At the end of an 11.4 mm armoured tow cable, this piece has to grip the armour and pass its pull, 6.6 kN in service and 20 kN in a snag, to a hinge tongue below. Measured up from its lower end, the tongue has an M30 x 1.5 thread from 3 to 20 mm and a plain 26.6 mm nose up to 35, and must not unscrew; the splice of the cable's core, 18 mm thick, reaches up to 46; two rope lugs, 10 mm thick and 42 long, are welded to a 40 mm outside diameter, centred at 30 mm and a quarter turn apart; and a rubbery bend restrictor of 33 mm bore is bonded on from 52 to 101. It lives in salt water, and the joint is opened whenever the cable is cut back; 12 a year.

The armour wires are splayed and potted in a cone, which grips them all and needs no clamp. The barrel is turned from 316 bar, since the lugs are welded to it.

- **Cone:** the bore narrows from 27 mm to 18 between 46 and 92 mm, so that the pull wedges the resin tighter. Below it, a 27 mm chamber leaves room for the splice.
- **Neck:** above 52 mm the outside steps down to 32.8 mm for the restrictor. Its thinnest section, at the step, has 321 mm². Even the full 20 kN gives 62 MPa there.
- **Thread:** M30 x 1.5, 22 mm deep, takes the tongue. It is tapped after the lugs are welded on, because the heat would distort it.
- **Lock:** an M5 set screw at 31 mm presses on the tongue's plain nose and spares its thread. It sits on the side away from the lugs.

The part in build123d (millimetres):

```python
"""Termination barrel. The cable's armour is splayed and potted in its cone.

z runs up the cable from the hinge's axis; the barrel's lower end lies at z = 40.
"""

from build123d import *

FINE_PITCH = 1.5
LEAD_IN = 1
BARREL_Z = 40
BARREL_R = 20
COUPLING_R = 15
COUPLING_TOP = 60
CHAMBER_R = 13.5
BARREL_LOCK_Z = 71
CONE_Z = 86
CONE_TOP = 132
SLEEVE_Z = 92
NECK_R = 16.5
NECK_TOP = 140
BARREL_OUTSIDE = [(BARREL_Z, BARREL_R - 0.5), (BARREL_Z + 0.5, BARREL_R), (SLEEVE_Z, BARREL_R), (SLEEVE_Z, NECK_R - 0.1), (NECK_TOP - LEAD_IN, NECK_R - 0.1), (NECK_TOP, NECK_R - LEAD_IN)]
BARREL_CONE = [(CONE_Z, CHAMBER_R), (CONE_TOP, 9)]
BARREL_THREAD = [(BARREL_Z, COUPLING_R), (COUPLING_TOP + 2, COUPLING_R), (COUPLING_TOP + 2, COUPLING_R - FINE_PITCH / 2), (COUPLING_TOP + 6, COUPLING_R - FINE_PITCH / 2)]
BARREL_BORE = [*BARREL_THREAD, (BARREL_THREAD[-1][0], CHAMBER_R), *BARREL_CONE, (NECK_TOP, BARREL_CONE[1][1])]
BARREL_LOCK = Pos(-BARREL_R, 0, BARREL_LOCK_Z) * Rot(0, -90, 0)


def half_section(outside, bore=None, axis="z"):
    bore = bore or [(outside[0][0], 0), (outside[-1][0], 0)]
    with BuildSketch(Plane.XY if axis == "x" else Plane.XZ) as section:
        Polygon(*[(s, r) if axis == "x" else (r, s) for s, r in outside + bore[::-1]], align=None)
    return section.sketch


with BuildPart() as barrel:
    revolve(half_section(BARREL_OUTSIDE, BARREL_BORE))
    with Locations(BARREL_LOCK):
        Hole(2.5, BARREL_R)

result = barrel.part
```
